A detachable wing plugs into the aircraft by a metal tongue, which is much smaller than the box tube that receives it. Something must guide the tongue and hold it central, so that its two cross pins line up.

Datum: the tube's outboard end, on its centreline; distances run inboard.

- The tube is 41 mm wide and 56 mm high inside.
- The tongue is 15 mm thick and 46 mm high, central in width. It slopes 1.5° down toward its inner end, 223 mm in.
- 14 mm pins cross the tube fore and aft, at 68.9 mm (0.7 mm above the centreline) and 198.9 mm (2.7 mm below it).
- Small screws come up through the tube's floor at 97 and 174 mm.
- The pins carry the wing's lift to the tube's walls. The guide takes only the push of fitting the wing by hand.
- It stays in the tube for good, and should add little mass.
- 80 a year.

A sloping slot inside a straight tube would be awkward to machine 231 mm deep, so the sleeve is printed in PA12 and glued in.

Outside it is 40.7 x 55.7 mm, which leaves 0.15 mm a side for glue. The slot is 15.5 x 46.5 mm and follows the tongue's 1.5°, so the tongue slides with 0.25 mm on each face. Because of the slope, only about 1 mm of nylon is left under the slot at its inner end. That is enough for a guide, since the pins carry the lift.

Material is needed only where it guides the tongue and the pins. Four pockets on each side leave 2.4 mm walls along the slot. Between them, blocks 24 mm long stay solid round the pins, with 14.4 mm holes that steer each pin but don't bear on it. Two 5 mm holes clear the screws from below.

The part in FreeCAD (millimetres):

```python
"""Spar sleeve.

x runs outboard from the aircraft's middle, y aft and z up. The brief's datum, the tube's outboard end on its centreline, is at (1059, 0, 12.5).
"""

import FreeCAD as App
import Part
from FreeCAD import Vector

DOWN = Vector(0, 0, -1)
AFT = Vector(0, 1, 0)
SIDES = (1, -1)

PRINT_WALL = 2.4
JOINT_X = 1070
BOOM_X = 1045
CLAMP_EARS = 28
# in the aircraft body's frame, in which the sleeve's heights are given
WING_AT = App.Placement(Vector(JOINT_X + 2.5, 32, 0), App.Rotation(Vector(0, 1, 0), -1.7))
SPAR_Y, SPAR_Z, SPAR_W, SPAR_H, SPAR_WALL = 261, 12.5, 50, 65, 4.5  # the tube: its centre, outside size and wall
END_RIB_X = BOOM_X + CLAMP_EARS / 2
TONGUE_T = 15
TONGUE_H = 46
TONGUE_IN = 236
TONGUE_FRAME = App.Placement(Vector(0, 229, 15.3), App.Rotation(Vector(0, 1, 0), 0.22))  # on the line of the wing's middle depth
WING_PIN_XS = (-212, -82)
WING_PIN_D = 14
ROOT_HATCH_SCREWS = (885, 962)
SLEEVE_X, SLEEVE_POCKETS = (JOINT_X - TONGUE_IN - 6, END_RIB_X), ((831, 848), (872, 923), (926, 978), (1002, 1056))


def block(x0, x1, y0, y1, z0, z1):
    """A box between limits."""
    return Part.makeBox(abs(x1 - x0), abs(y1 - y0), abs(z1 - z0), Vector(min(x0, x1), min(y0, y1), min(z0, z1)))


def bore(diameter, at, along, depth=None):
    """A hole from a point, or right through it."""
    if depth:
        return Part.makeCylinder(diameter / 2, depth, at, along)
    return Part.makeCylinder(diameter / 2, 800, at - along * 400, along)


centred, half = App.Placement(Vector(0, -SPAR_Y, 0), App.Rotation()), SPAR_H / 2 - SPAR_WALL - 0.15 - PRINT_WALL
tongue_at = centred * WING_AT * TONGUE_FRAME

half_w = SPAR_W / 2 - SPAR_WALL - 0.15
half_h = SPAR_H / 2 - SPAR_WALL - 0.15
sleeve = block(*SLEEVE_X, -half_w, half_w, SPAR_Z - half_h, SPAR_Z + half_h)

tongue = block(-2 * TONGUE_IN, 20, -TONGUE_T / 2 - 0.25, TONGUE_T / 2 + 0.25, -TONGUE_H / 2 - 0.25, TONGUE_H / 2 + 0.25)
cuts = [tongue.transformed(tongue_at.toMatrix())]
for x0, x1 in SLEEVE_POCKETS:
    for hand in SIDES:
        cuts.append(block(x0, x1, hand * (TONGUE_T / 2 + 0.25 + PRINT_WALL), hand * SPAR_W, SPAR_Z - half, SPAR_Z + half))
for x in WING_PIN_XS:
    cuts.append(bore(WING_PIN_D + 0.4, tongue_at.multVec(Vector(x, -SPAR_W / 2, 0)), AFT))
for x in ROOT_HATCH_SCREWS:
    cuts.append(bore(5, Vector(x, 0, SPAR_Z), DOWN, SPAR_H))

for tool in cuts:
    sleeve = sleeve.cut(tool)

result = sleeve.removeSplitter()
Part.show(result)
```
